The port wing of a small unmanned aircraft ends in a hollow tip made in two halves, and this is the upper one. Measure from the wing's leading edge and flat underside. At its inner end it continues a section of 560 mm chord, 77 mm high, over a plywood rib. There the lower half meets it along a straight line from 24 mm up at the leading edge to 3 mm at the trailing edge. At its outer end, 153 mm further out, both halves close on a flat plate that carries the position light and spans 210 to 524 mm aft and 46 to 79 mm up; there the seam runs from 61 mm up at the front to 49 mm at the back. The tip gets knocked in shelters. 65 a year.

The plate sits high and far back, so the leading edge sweeps aft and the underside climbs toward it, while the top stays nearly level. This half takes the upper surface, and its edge follows the chord line all the way out. Split there, the shape has no undercut and lifts straight off a plug, which is cheap enough for 65 a year.

I use polycarbonate because it takes knocks that would crack a stiffer plastic. The wall is 1.5 mm. The trailing edge is round and 5.5 mm thick over both halves, as the forming tool can't make a sharp one.

The half is trimmed on the router along the seam and at both ends, then painted outside only. Inside it stays bare for the bond to the rib, and so do the trimmed edges, which take the plate and the lower half.

The edges of the two halves meet in a butt joint 1.5 mm wide, and at the leading edge it lies where the knocks land. Adhesive holds some 15 MPa and the polycarbonate about 60, so in bending the butt joint alone has a quarter of the wall's strength, and a knock can open it. So before the plate goes on, the whole seam gets a fillet of tough adhesive that is safe on polycarbonate, 3 mm thick and 10 mm wide, laid inside through the open outer end. In the trailing edge the walls leave only 2.5 mm between them, and there it fills the room 3 mm deep. The joint is then 4.5 mm deep, nine times as strong in bending, and over twice as strong as the wall.

The plate butts on the same 1.5 mm edges, at the tip's outermost corner, and on those alone its joint is just as weak. So a bead of that adhesive goes round inside the open end, 3 mm wide, 5 mm deep and 1 mm proud of the edges, and the plate presses it into the corner. That joint is then 4.5 mm deep too.

The part in FreeCAD (millimetres):

```python
"""Port upper wing tip."""

import math

import FreeCAD as App
import Part
from FreeCAD import Vector

BOND = 0.15
CHORD = 560
LAND = 1
WING_ARCS = [(260, 16), (14, 116), (90, 30), (350, 18), (1000, 15.2)]  # radius and angle, from the underside round the nose
TIP_ROWS = [(0, 0, 557, 0, 76.7), (45, 9, 555, 6, 75.5), (90, 42, 549, 19.5, 73.5), (128, 110, 538, 35, 72), (153, 210, 524, 45, 72.5)]
TIP_WALL = 1.5
TIP_EDGE = 5.5
Y = Vector(0, 1, 0)
Z = Vector(0, 0, 1)


def sin(degrees):
    return math.sin(math.radians(degrees))


def cos(degrees):
    return math.cos(math.radians(degrees))


def skin_arcs(arcs, inset):
    """Start, middle and end of each arc of a skin, with the leading edge at 0 and the underside at 0."""
    at, heading, out, front = Vector(0, 0, 0), 0, [], 0
    for radius, angle in arcs:
        centre = at + Vector(sin(heading), cos(heading), 0) * radius
        out.append([centre - Vector(sin(h), cos(h), 0) * (radius - inset) for h in (heading, heading + angle / 2, heading + angle)])
        if heading <= 90 < heading + angle:
            front = centre.x - radius
        heading += angle
        at = centre - Vector(sin(heading), cos(heading), 0) * radius + Vector(-cos(heading), sin(heading), 0) * LAND
    return [[p - Vector(front, 0, 0) for p in arc] for arc in out]


WING_T = skin_arcs(WING_ARCS, 0)[-1][0].y


def arc_point(arc, t):
    """The point at that share of an arc."""
    return arc.value(arc.FirstParameter + t * (arc.LastParameter - arc.FirstParameter))


def wing_points(edge):
    """Points round the wing's section from underneath, with a trailing edge that thick."""
    arcs = [Part.Arc(*arc) for arc in skin_arcs(WING_ARCS, 0)]
    points = [Vector(y, 0, 0) for y in (CHORD, 480, 400, 300, 200, 130, 95)]
    nose, thirds = (90 - WING_ARCS[0][1]) / WING_ARCS[1][1], (0, 1 / 3, 2 / 3)
    shares = (thirds, (0, nose / 2, nose, (1 + nose) / 2), thirds, thirds, (0, 0.25, 0.5, 0.75))
    points += [arc_point(arc, t) for arc, ts in zip(arcs, shares) for t in ts]
    return points + [arc_point(arcs[-1], 1), Vector(480, 22 + edge / 2, 0), Vector(CHORD, edge, 0)]


def wing_curve(points, ring):
    """The curve through a ring that was made from those points, as three edges."""
    steps = [0.0]
    for a, b in zip(points, points[1:]):
        steps.append(steps[-1] + (b - a).Length)
    curve = Part.BSplineCurve()
    curve.interpolate(Points=ring, Parameters=steps)
    cuts = [0, 5, len(points) - 7, -1]  # underside, nose, upper side
    return [curve.toShape(steps[a], steps[b]) for a, b in zip(cuts, cuts[1:])]


def wing_loft(points, rings, trailing_edges):
    """A smooth solid along x through such rings, each closed by its trailing edge."""
    wires = [Part.Wire(wing_curve(points, ring) + [edge]) for ring, edge in zip(rings, trailing_edges)]
    return Part.makeLoft(wires, True, False, False, 8)


NOSE_RISE = (min(wing_points(0), key=lambda p: p.x).y - TIP_EDGE / 2) / CHORD  # slope of the chord line


def tip_row(t):
    """A row of the wing tip; between two listed ones it lies on the smooth curve through them all."""
    rows = range(len(TIP_ROWS))
    shares = [math.prod((t - k) / (i - k) for k in rows if k != i) for i in rows]
    return [sum(share * size for share, size in zip(shares, column)) for column in zip(*TIP_ROWS)]


TIP_STEPS = [k / 2 for k in range(2 * len(TIP_ROWS) - 1)]


def tip_chord(row, y):
    """The point at y on that row's chord line."""
    return Vector(row[0], y, row[3] + TIP_EDGE / 2 + (CHORD - y) * NOSE_RISE)


def tip_outline(t):
    """Points round a section of the wing tip. The sections thin out, but for their trailing edge."""
    points, row = wing_points(TIP_EDGE), tip_row(t)
    (y0, y1), thin = row[1:3], (row[4] - row[3]) / WING_T
    heights = [p.y - tip_chord(TIP_ROWS[0], p.x).z for p in points]
    return [tip_chord(row, y0 + p.x * (y1 - y0) / CHORD) + Z * (high * thin + math.copysign((1 - thin) * TIP_EDGE / 2, high) * (p.x / CHORD) ** 2)
            for p, high in zip(points, heights)]


def tip_rings(wall):
    """Sections of the wing tip, or of the room that lies one wall inside it, and their round trailing edges."""
    rings, trailing_edges = [], []
    for t in TIP_STEPS:
        ring, inside = tip_outline(t), []
        for at, before, after, outboard in zip(ring, ring[:1] + ring, ring[1:] + ring[-1:], tip_outline(t + 0.01)):
            inward = (after - before).cross(outboard - at).normalize()
            along = (outboard - at) * (1 / (outboard - at).x)
            inside.append(at + (inward - along * inward.x) * wall)
        bulge = Y * ((TIP_EDGE / 2 * abs(inward.z) - wall) * along.Length)
        rings.append(inside)
        trailing_edge = Part.BezierCurve()
        trailing_edge.setPoles([inside[-1], inside[-1] + bulge, inside[0] + bulge, inside[0]])
        trailing_edges.append(trailing_edge.toShape())
    return rings, trailing_edges


def tip_loft(wall=0.0):
    return wing_loft(wing_points(TIP_EDGE), *tip_rings(wall))


def tip_half(up):
    """What lies over the wing tip's chord lines, or under them."""
    rows = [tip_row(t) for t in (-0.25, *TIP_STEPS, TIP_STEPS[-1] + 0.25)]
    seam = Part.BSplineCurve()
    seam.interpolate([Vector(row[0], -10, tip_chord(row, -10).z + up * BOND / 2) for row in rows])
    start, end = seam.StartPoint, seam.EndPoint
    sides = Part.makePolygon([end, end + Z * (up * 150), start + Z * (up * 150), start])
    face = Part.Face(Part.Wire([seam.toShape()] + sides.Edges))
    return face.extrude((Y - Z * NOSE_RISE).normalize() * (CHORD + 20))


up = 1

skin = tip_loft().common(tip_half(up))
skin = skin.cut(tip_loft(TIP_WALL))

result = skin  # adhesive laid inside backs its butt joints with the lower half and the plate
Part.show(result)
```
